- Two upright passages stand in a robot's dirty-water tank. One brings in water and air from the floor; the other takes air out to a blower.
- Datum: the shoulder in the PVC tank fitting at the foot. The fitting has a solvent-cement socket of 32.1 mm, and a bore of 26 mm below its shoulder.
- Mouth: 290 mm above the shoulder. Water stands no higher than 237 mm in normal use.
- A basket or a float cage is pushed over the mouth by hand, with a sleeve of 32.4 mm at the tightest.
- Suction up to 10 kPa; dirty water with detergent.
- 300 a year.

The socket, the sleeve and the height fix the outside at 32 mm and the length at 290 mm. What remains is the material and the wall. PVC pipe of this size is sold by the metre, cements to a PVC fitting and stands detergent, so each piece is one saw cut at either end.

The wall is 2 mm. That leaves a bore of 28 mm, wider than the 26 mm in the fitting below, so the pipe is not the narrowest place. At 10 kPa the hoop stress is only 0.01 × 16 / 2 = 0.08 MPa; the wall is there for handling, when the basket is pulled off.

The mouth is 53 mm above the normal water level. Both pipes are identical, so there is one length to cut and to stock.

The model, in FreeCAD:

```python
"""Standpipe."""

import FreeCAD as App
import Part
from FreeCAD import Vector

SUCTION_D = 32
PIPE_L = 290
PIPE_WALL = 2


def rod(d, z0, z1, at=(0, 0)):
    """A round boss along z."""
    return Part.makeCylinder(d / 2, z1 - z0, Vector(*at, z0))


outer = SUCTION_D
inner = SUCTION_D - 2 * PIPE_WALL
length = PIPE_L

part = rod(outer, 0, length).cut(rod(inner, 0, length))

result = part
Part.show(result)
```
